This part carries the right side of a sliding keyboard tray on a ball slide's moving member. Coordinates with the drawer home: x from the middle, y from the front of the unit's rack ears, z from the underside.

- Slide: face x 211, y 15 to 656, M4 threads at z 11, y 40, 190, 340, 490, 625.
- Tray underside z 6: M3 from below at x 194, y 30, 140, 250. Hinge foot, same level: x 191 and 200, y 324 and 374. The tray must settle sideways to the slides before tightening.
- Pawl pivot: M4 thread at y 438.5, z 27.
- Driver access, 5.5 mm, at z 12.5, y 55, 170, 285.
- Keep clear: tray side x 204; fixed box x 202 behind y 435; rail foot below z 2; lid above z 21 ahead of y 363; cover above z 42.
- Load: drawer out 470 mm, supported behind y 500; 50 N at y 46.

3,000 a year.

The lid leaves little height beside the tray and much more behind it, so the section changes along the length. In front the runner is an angle: a web up to z 17.5, rising to 19.5, and a floor 26 mm wide under tray and hinge. From y 364 to 372 the web climbs, and from y 384 a top flange makes it a channel 32 high. Its flanges stop at x 203, 1 mm from the box.

The angle is weakest at its rear driver hole, y 285. There 50 N acts 239 mm away: 12 N m on about 74 mm³, or some 160 MPa. That calls for S355, 2 mm thick, laser cut, bent, jig drilled and powder coated.

The tray and hinge holes are slots, 5.4 x 3.4, long across the unit, so the runner can find its own line on the slide. The slide screws are countersunk M4. The pivot hole is tapped M4 in the high part of the web, and three plain holes let a driver through.

CAD program (OpenSCAD, mm):

```openscad
// Right runner. Carries the tray on the slide's inner member: an angle beside the tray, a channel behind the lid

$fn = 96;

HEAVY = 2; // rail sheet
CLEAR = 4.5; // M4
FLAT_HEAD = 7;
STROKE = 470;
SLIDE_X = 211;
OUTER_Y = 30;
INNER_Y = 15;
SLIDE_END = 656;
OUTER_H = 18;
INNER_H = 13;
SLIDE_Z = HEAVY + OUTER_H / 2; // the outer member stands on the rail's foot
INNER_HOLES = [40, 190, 340, 490, 625];
RUNNER_X = 185;
RUNNER_NECK = 203;
RUNNER_ROW = 194;
RUNNER_RISE = 372;
RUNNER_TOP = 36;
RUNNER_SLOT = [5.4, 3.4]; // the slots let each runner settle to its slide before it is screwed tight
DRIVER_HOLE = 5.5;
CATCH_NOSE = 60;
CATCH_PLAY = 1.5;
CATCH_Z = 27;
CATCH_Y = OUTER_Y + STROKE - CATCH_PLAY - CATCH_NOSE;
TRAY_Z = 6;
PAN_REAR = 364;
PIVOT_Y = 348;
LEAF_ROWS = [191, 200];
LEAF_HOLES = [-24, 26];
BOX_Y = 435;

PAN_SCREWS = [for (y = [30, 140, 250]) [RUNNER_ROW, y]];
DRIVER_HOLES = [for (y = [55, 170, 285]) [y, 12.5]]; // with the drawer out, a driver reaches the screws in the tray's side through these
LEAF_SCREWS = [for (x = LEAF_ROWS, dy = LEAF_HOLES) [x, PIVOT_Y + dy]];

low = SLIDE_Z + INNER_H / 2;
high = RUNNER_TOP - 2 * HEAVY;

eps = 0.01;
lap = 1; // overlap of joined sheets

// Angle of rail sheet from start to end along y: a flange with its outer face at face_z, a web that ends at edge_z.
module folded(face_z, edge_z, start, end) {
    side = edge_z > face_z ? 1 : -1;
    inside = face_z + side * HEAVY;
    bend = 2 * HEAVY; // outside radius
    bend_z = face_z + side * bend;
    step = 360 / $fn;

    function arc_point(r, a) = [SLIDE_X - bend + r * cos(a), bend_z + side * r * sin(a)];

    translate([0, end, 0])
        rotate([90, 0, 0])
            linear_extrude(end - start)
                polygon(concat(
                    [[RUNNER_NECK, face_z]],
                    [for (a = [-90:step:0]) arc_point(bend, a)],
                    [[SLIDE_X, edge_z], [SLIDE_X - HEAVY, edge_z]],
                    [for (a = [0:-step:-90]) arc_point(bend - HEAVY, a)],
                    [[RUNNER_NECK, inside]]
                ));
}

// wide under the pan, it narrows to pass the box
module foot() {
    translate([0, 0, TRAY_Z - HEAVY])
        linear_extrude(HEAVY)
            polygon([
                [RUNNER_X, INNER_Y],
                [RUNNER_NECK + lap, INNER_Y],
                [RUNNER_NECK + lap, BOX_Y - 2],
                [RUNNER_NECK, BOX_Y - 2],
                [RUNNER_X, PAN_REAR + 20]
            ]);
}

// behind the lid it rises, to carry the tray pulled out
module rise() {
    translate([SLIDE_X - HEAVY, 0, 0])
        rotate([90, 0, 90])
            linear_extrude(HEAVY)
                polygon([
                    [RUNNER_RISE - 120, low - lap],
                    [SLIDE_END, low - lap],
                    [SLIDE_END, high],
                    [RUNNER_RISE, high],
                    [RUNNER_RISE - 8, low + 2],
                    [RUNNER_RISE - 60, low + 2],
                    [RUNNER_RISE - 120, low]
                ]);
}

module slots() {
    reach = (RUNNER_SLOT[0] - RUNNER_SLOT[1]) / 2;
    for (p = concat(PAN_SCREWS, LEAF_SCREWS))
        translate([p[0], p[1], TRAY_Z - HEAVY - eps])
            linear_extrude(HEAVY + 2 * eps)
                hull()
                    for (dx = [-reach, reach])
                        translate([dx, 0]) circle(d = RUNNER_SLOT[1]);
}

// Hole through the web at [y, z]
module web_hole(p, d) {
    translate([SLIDE_X - HEAVY - eps, p[0], p[1]])
        rotate([0, 90, 0])
            cylinder(d = d, h = HEAVY + 2 * eps);
}

// Countersunk hole through the web at [y, z], its head on the inner face
module csk_hole(p) {
    web_hole(p, CLEAR);
    translate([SLIDE_X - HEAVY - eps, p[0], p[1]])
        rotate([0, 90, 0])
            cylinder(r1 = FLAT_HEAD / 2 + eps, r2 = 0, h = FLAT_HEAD / 2 + eps);
}

module runner() {
    difference() {
        union() {
            folded(TRAY_Z - HEAVY, low, INNER_Y, SLIDE_END);
            foot();
            rise();
            folded(RUNNER_TOP, high - 1, PAN_REAR + 20, SLIDE_END);
        }
        slots();
        for (y = INNER_HOLES) csk_hole([y, SLIDE_Z]);
        for (p = DRIVER_HOLES) web_hole(p, DRIVER_HOLE);
        web_hole([CATCH_Y, CATCH_Z], 4);
    }
}

runner();
```
